- Middle layer of a washable wiping pad under a window-cleaning robot. It must stop air leaking through the pad into the 2,800 Pa vacuum inside the pad's opening, and press the cloth evenly on the glass.
- Sewn between a 2 mm cloth below and a 1.5 mm fastening layer above, both cut to its outline. An overlock binds the three layers round the outer edge and the opening. The carrier's underside is 5 mm above the glass.
- Datum: the robot's centre, x along travel.
- Carrier plate: 213 mm square, with an opening of 129 (x) by 165 (y), corner radius 9.
- Two keys hang 3 mm down from the carrier's underside, 24 mm long in x, at y ±80.3 to ±82.3. The pad must not fit a quarter turn off.
- Four round feet, ⌀25 at (±98.5, ±98.5), move up and down and must not touch it.
- Detergent, repeated washing; 50,000 a year.

The cloth leaks, so this layer has to be the air barrier, and it must yield to the glass as well. Closed-cell foam yields, and lets no air through its thickness. It can't stop the air that creeps in edgewise through the cloth and the fastening layer, 3.5 of the pad's 5 mm, so the first need is met only in part. The fan has to carry that leak off and still hold 2,800 Pa; this must be measured with a dry, sewn pad before the die is ordered. Between the two other layers 1.5 mm is left for it. A flat sheet of one thickness needs only a steel-rule die, and the same die shape cuts all three layers.

The outline fills the carrier's 213 mm square, to wipe as close to a frame as it can. Each corner is cut back to 80.5 mm from the centre lines with a 17.5 mm inner radius, which leaves over 5 mm round the feet.

The opening is 129 x 168 mm in all three layers, 3 mm longer in y than the carrier's. At the carrier's 165 mm each key would have only 0.2 mm to its edge. The overlock's thread and the die's tolerance, about 0.5 mm each, take up more than that, so a pad put on the right way could catch on the keys too. 168 mm leaves 1.7 mm at each key, of which about 0.7 mm stays free after thread and tolerance. Turned by 90°, the pad's edge lies at 64.5 mm and the keys land on it.

The band that seals is 42 mm wide fore and aft and 22.5 mm at the sides. Its narrowest place, between opening and foot, is about 22 mm.

The model, in OpenSCAD:

```openscad
// Pad backing. z = 0 is its underside, 2 mm above the glass.

$fn = 96;

FOOT_XY = 98.5;
BACKING_T = 1.5;
PAD_HALF = 106.5;
PAD_NOTCH = 80.5;
OPENING = [129, 168];  // 3 longer in y than the carrier's, to clear its keys
OPENING_R = 9;

// A centred rectangle with round corners.
module oblong(size, r) {
    offset(r = r)
        square([size[0] - 2 * r, size[1] - 2 * r], center = true);
}

// A square that leaves room for the four feet.
module pad_outline(half = PAD_HALF, notch = PAD_NOTCH, r = 3) {
    notch_r = FOOT_XY - notch - 0.5;

    // round the outer corners
    offset(r = r) offset(delta = -r)
        // round the inner corners, around the feet
        offset(r = -notch_r) offset(delta = notch_r)
            union() {
                square([2 * half, 2 * notch], center = true);
                square([2 * notch, 2 * half], center = true);
            }
}

linear_extrude(height = BACKING_T)
    difference() {
        pad_outline();
        oblong(OPENING, OPENING_R);
    }
```
